We need the first gear of a camera head's roll drive. It sits on a 16 mm gearmotor whose output bearings are too weak for the tooth force.

Zero is the gear's rear face, and distances run forwards. The motor's shaft is 3 mm across with a flat 1 mm from its centre, and reaches from behind to 8.5 mm. The mating gear has 38 teeth of module 0.8 between 0 and 5 mm, with its axis 22.4 mm away. A 6 x 10 x 3 ball bearing is fixed in the housing from 5.5 to 8.5 mm, there to support this part. The pocket round the gear is 18 mm across.

The motor's clutch slips at 0.8 N m, and the output turns at about 14 rpm. It runs in dry gas, lightly greased. The motor with this part on it is pushed into place from behind. Quantity: 100 a year.

The axis distance leaves 18 teeth for the pinion. That is just above the 17 at which a 20 degree tooth begins to be undercut, and 16 mm over the tips fits the 18 mm pocket.

At 0.8 N m the tooth force is 0.8 / 0.0072 = 111 N. The root then sees 111 / (5 x 0.8 x 0.31) = 90 N/mm², which C360 brass stands. It is turned and hobbed, with no hardening.

A 6 mm hub, 3.5 mm long, goes forward into the bearing. The pinion is thus held on both sides, and the gearhead is relieved of most of the side load. The hub's end has a 0.3 mm chamfer, since it has to find the bearing blind when the motor is pushed in.

The flatted bore runs through all 8.5 mm and has 0.02 mm of room on the shaft for retaining compound. The hub keeps a wall of almost 1.5 mm round it.

CAD program (FreeCAD, mm):

```python
"""Roll pinion."""

import FreeCAD as App
import Part
from FreeCAD import Vector
from math import acos, cos, degrees, pi, radians, sin, tan

SLIP = 0.02
MR106 = (6, 10, 3)
GEAR_ROOM_Y = 9
ROLL_M = 0.8
ROLL_TEETH = (18, 38)
ROLL_GEAR_Y = 9.5
ROLL_GEAR_W = 5
ROLL_HUB_L = ROLL_GEAR_Y - GEAR_ROOM_Y + MR106[2]
SMALL_SHAFT = (3, 1)


def polar(r, angle):
    return Vector(r * cos(radians(angle)), r * sin(radians(angle)), 0)


def half_tooth(m, teeth, r, backlash):
    """Half the angle that an involute tooth of 20 degrees spans at radius r."""
    involute = lambda a: tan(a) - a
    base = m * teeth / 2 * cos(radians(20))
    return degrees((pi * m / 2 - backlash) / (m * teeth) + involute(radians(20)) - involute(acos(min(base / r, 1))))


def backlash(m):
    return round(0.08 * m + 0.02, 2)


def toothed(m, teeth):
    """The outline of a spur gear, with a tooth on +X."""
    root, tip = m * (teeth / 2 - 1.25), m * (teeth / 2 + 1)
    start = max(root, m * teeth / 2 * cos(radians(20)))
    flank = [(r, half_tooth(m, teeth, r, backlash(m))) for r in (start, (start + tip) / 2, tip)]
    foot = flank[0][1]
    edges = []
    for k in range(teeth):
        at = lambda r, a: polar(r, 360 * k / teeth + a)
        if start > root:
            edges.append(Part.LineSegment(at(root, -foot), at(start, -foot)).toShape())
        edges.append(Part.Arc(*[at(r, -a) for r, a in flank]).toShape())
        edges.append(Part.Arc(at(tip, -flank[2][1]), at(tip, 0), at(tip, flank[2][1])).toShape())
        edges.append(Part.Arc(*[at(r, a) for r, a in reversed(flank)]).toShape())
        if start > root:
            edges.append(Part.LineSegment(at(start, foot), at(root, foot)).toShape())
        edges.append(Part.Arc(at(root, foot), at(root, 180 / teeth), at(root, 360 / teeth - foot)).toShape())
    return Part.Face(Part.Wire(edges))


def flatted_bore(d, flat, length):
    bore = Part.makeCylinder(d / 2 + SLIP, length)
    return bore.cut(Part.makeBox(d, d + 1, length, Vector(flat + SLIP, -(d + 1) / 2, 0)))


m = ROLL_M
teeth = ROLL_TEETH[0]
width = ROLL_GEAR_W
hub_d = MR106[0]
hub_l = ROLL_HUB_L

end = width + hub_l
gear = toothed(m, teeth).extrude(Vector(0, 0, width))
hub = Part.makeCylinder(hub_d / 2, hub_l - 0.3, Vector(0, 0, width))
hub_tip = Part.makeCone(hub_d / 2, hub_d / 2 - 0.3, 0.3, Vector(0, 0, end - 0.3))
pinion = gear.multiFuse([hub, hub_tip]).removeSplitter()

result = pinion.cut(flatted_bore(*SMALL_SHAFT, end))
Part.show(result)
```
